- Joins the two halves of a mobile robot's base under its floor. Datum: the point on the seam midway between the wheel axles, x across it, y along it toward the rear. The seam runs from y = -308 to y = 338, so its own middle lies 15 mm behind the datum.
- Each half is 3 mm steel with a flat underside, 63 mm above the ground; the seam is 0.4 mm wide.
- Inside, a battery tray 142 mm wide lies over the seam and slides along it. Upright bulkheads start at x = ±88.
- Screw tips stand 1.5 mm out of the underside at x = ±77.5, y = ±248.
- Load: 400 N of pull across the seam, and 22 kg of batteries and tray on it.
- Nothing may hang lower than 50 mm above the ground, which is often wet.
- Ten a year.

The strip has to tie the halves together without putting anything in the tray's way. I screw it from below into threads in the steel floor, at x = ±79. That leaves 5.5 mm between the screws and the tray's edge, and 6.5 mm to the bulkheads, so the screw tips disturb neither.

Five M5 screws a side, 105 mm apart, take 80 N each of the 400 N. The plate is 174 mm wide, which leaves 8 mm from each hole's centre to the edge. It is 460 mm long, so it ends 15.5 mm short of the screw tips at y = ±248.

Aluminium 3 mm thick doesn't rust under a wet machine. Treated as a beam between the screw rows, it carries 216 N x 158 mm / 8 = 4.3 N m, or 6 MPa. It is a flat laser-cut plate with 5.5 mm holes and 5 mm corners.

The part in CadQuery (millimetres):

```python
"""Floor strip."""

import cadquery as cq

BOTH = (1, -1)
CLEAR = {3: 3.4, 4: 4.5, 5: 5.5, 6: 6.6, 8: 9}  # clearance holes, ISO 273 medium
THICK = 3
STRIP, STRIP_SCREWS = (174, 460), [(79, y) for y in (-210, -105, 0, 105, 210)]  # joins the tub's halves under the floor; its screws stand beside the battery tray

strip = (
    cq.Workplane("XY")
    .rect(*STRIP)
    .extrude(THICK)
    .edges("|Z")
    .fillet(5)
    .faces(">Z")
    .workplane(origin=(0, 0, THICK))
    .pushPoints([(s * x, y) for s in BOTH for x, y in STRIP_SCREWS])
    .hole(CLEAR[5])
)

result = strip
```
